Spacer between a ball bearing and a crank on a small walking robot. The buyer slides it on by hand.

- Shaft: 3.99 mm.
- Bearing: at its face the inner ring ends at 4.9 mm diameter and the outer ring begins at 6.2 mm. Only the inner ring may be touched.
- Crank: a flat aluminium plate, 3.05 mm from the bearing's face. Its hole is 4.8 mm wide at the mouth. It turns slower than the shaft and must stay free.
- Housing: at some places the bearing's 7 mm seat runs on round the spacer for 2.7 mm.
- End load: 51 N when someone leans on the robot.
- Indoor use, a little oil.
- 6,000 a year.

The gap is 3.05 mm, so a length of 3.0 leaves the crank 0.05 mm of play. The piece is turned and drilled from stainless 303 bar, then faced on the parted end.

The two ends do different work. Toward the bearing, a 0.7 mm chamfer narrows the spacer to a 5.2 mm nose, which reaches the inner ring and stays off the outer one. The load there is 51 N on 5.6 mm², or 9 MPa. Toward the crank the end stays 6.0 mm wide, which gives the aluminium plate a ring of 10 mm² to rub on, at 5 MPa.

An outside diameter of 6.6 mm leaves 0.2 mm all round inside the 7 mm seat. The 4.1 mm bore slides freely over the shaft.

CAD program (CadQuery, mm):

```python
"""Bushing. Its nose, on z = 0, bears on the bearing's inner ring only."""

import cadquery as cq

LEAD_IN = 0.3
BUSH_D, BUSH_BORE, BUSH_L, BUSH_NOSE_D = 6.6, 4.1, 3, 5.2

bushing = (
    cq.Workplane("XY")
    .circle(BUSH_D / 2)
    .extrude(BUSH_L)
    .faces("<Z")
    .edges()
    .chamfer((BUSH_D - BUSH_NOSE_D) / 2)
    .faces(">Z")
    .edges()
    .chamfer(LEAD_IN)
    .faces(">Z")
    .workplane(origin=(0, 0, BUSH_L))
    .hole(BUSH_BORE)
    .faces(">Z")
    .edges(cq.selectors.RadiusNthSelector(0))
    .chamfer(LEAD_IN)
)

result = bushing
```
